We need a bar that ties the two long rails of a machine cabinet together and carries equipment between them. The rails' facing sides are 440 mm apart. They are 50 mm high, with an 8.2 mm T-slot along the middle of each side, and the bar must be flush with them above and below.

Measured from the middle of the bar, three of the four bars in a machine take a floor sheet on top, by M6 screws at 120 mm each side. Two of these also take a shelf at 30 mm each side. The fourth takes an upright plate on one side face, at 36 mm each side, and cable hoops underneath at 145 mm. Allow 150 N at mid-span. It works indoors and dry. At four a machine that makes 480 a year, and I want one part for all four places.

Four places with different screw positions, on the top, one side and the underside, call for a bar that can be fixed to anywhere. I use 50 mm slotted profile in 6063-T6, the height of the rails, with an 8.2 mm slot on each face. Slot nuts then take every M6 screw, and corner brackets can join the bar's side slots to those of the rails. No hole has to be drilled.

The only machining is sawing it square to 440 mm, the distance between the rails.

Stiffness is ample. Counting only the 2 mm outer skin, less the slots, the second moment is about 128 000 mm⁴. Then 150 N at mid-span sags it 150 x 440³/(48 x 69 000 x 128 000) = 0.03 mm, at about 3 MPa.

The part in build123d (millimetres):

```python
"""Cross member. It runs along z from one end at z = 0, so the middle that the brief measures from lies at z = 220."""

from build123d import *

WIDTH = 540
PROFILE = 50  # square profile, slot 8, its core hole left untapped
HALF = PROFILE / 2
SLOT_W, SLOT_LIP, SLOT_DEEP, PROFILE_WALL, CORE_D = 8.2, 4.5, 12.2, 2, 6.8
SHORT_RAIL = WIDTH - 2 * PROFILE


def outline(points, mode=Mode.ADD):
    """A face through corners (x, y), or (x, y, radius) where one is rounded."""
    face = Face(Wire.make_polygon([p[:2] for p in points]))
    for x, y, radius in (p for p in points if len(p) > 2):
        face = face.fillet_2d(radius, [face.vertices().sort_by_distance((x, y, 0))[0]])
    add(face if face.normal_at().Z > 0 else -face, mode=mode)


def symmetric(half):
    """The corners of an outline from those on its +x side."""
    return [*half, *[(-p[0], *p[1:]) for p in half[::-1]]]


def quarters(points):
    return [[(x * c - y * s, x * s + y * c) for x, y in points] for c, s in ((1, 0), (0, 1), (-1, 0), (0, -1))]


def profile_bar(length):
    lip, floor, skin = HALF - SLOT_LIP, HALF - SLOT_DEEP, HALF - PROFILE_WALL
    slot = symmetric([(SLOT_W / 2, HALF), (SLOT_W / 2, lip), (7.5, lip), (7.5, skin), (12.5, skin), (12.5, 15.5), (9.8, floor)])
    corner = [(14.5, 14.5), (skin, 14.5), (skin, skin), (14.5, skin)]
    core = symmetric([(7.8, floor - PROFILE_WALL), (5, 8)])
    with BuildSketch() as section:
        RectangleRounded(PROFILE, PROFILE, 2)
        for hollow in (*quarters(slot), *quarters(corner), *quarters(core)):
            outline(hollow, Mode.SUBTRACT)
        Circle(CORE_D / 2, mode=Mode.SUBTRACT)
    extrude(section.sketch, length)


with BuildPart() as rail:
    profile_bar(SHORT_RAIL)

result = rail.part
```
